Two spring-loaded levers in a label printer's web path swing on steel shafts of Ø11.92, and this part carries one such shaft in an 8 mm aluminium plate with a reamed Ø20 hole. Take the plate's front face as datum: the lever's back runs 3 mm in front of it, a spring pulls with up to 63 N at 16 mm in front, and the web loads a 176 mm long roller with 25 N at 105 mm in front. The lever swings through up to 45° at each label, in paper dust. Play may put the roller's ends at most 0.5 mm out of line. Behind the plate 100 mm is free, and the shaft's length and retaining clip will follow this part. Quantity: 300 a year.

Play over a short bearing is what tilts the roller. The shaft has 0.08 mm in a 12 mm bore. In the plate's thickness alone that would put the roller's ends 0.08 / 8 × 176 = 1.8 mm out of line. A bore 34.9 mm long brings it to 0.4 mm.

Most of that length stands behind the plate, as a Ø28 body 24 mm long. Its shoulder stops the bush when it is pressed in from behind. The front stands 2.9 mm proud, so the lever rubs on bronze and never on the plate.

The shank is 20.06 mm in a 20 mm hole. Pressing can close the bore by no more than that 0.06 mm, so the shaft stays free. A tapered nose starts the press straight.

Phosphor bronze runs well on greased steel at slow swings. Dry, it would wear, and the roller's 0.5 mm allows only 0.1 mm of play in this bore. So the bore and the shaft are greased at assembly, and wiped clean of dust and greased again at service. About the bush's middle the overhung loads make at most 25 × 0.12 + 63 × 0.031 = 5 N m, or about 2.2 MPa at the bore's ends, which is light duty. The bush is turned in one piece.

The model, in CadQuery:

```python
"""Dancer bush."""

import cadquery as cq

PLATE_T = 8
DANCER_Z = 3
DANCER_SHAFT, DANCER_BUSH = (12, 39), (20, 28, 24)


def turned(outline):
    """Revolves (diameter, z) points about z."""
    return (
        cq.Workplane("XZ")
        .polyline([(d / 2, z) for d, z in outline])
        .close()
        .revolve(360, (0, 0), (0, 1))
    )


BUSH_GRIP = 0.06
DANCER_BUSH_END = -PLATE_T - DANCER_BUSH[2]
DANCER_BUSH_OUTLINE = [
    (DANCER_BUSH[0] - 1, DANCER_Z - 0.1),
    (DANCER_BUSH[0] + BUSH_GRIP, DANCER_Z - 1.1),
    (DANCER_BUSH[0] + BUSH_GRIP, -PLATE_T),
    (DANCER_BUSH[1], -PLATE_T),
    (DANCER_BUSH[1], DANCER_BUSH_END),
]

bush = turned([(DANCER_SHAFT[0], DANCER_Z - 0.1), *DANCER_BUSH_OUTLINE, (DANCER_SHAFT[0], DANCER_BUSH_END)])

result = bush
```
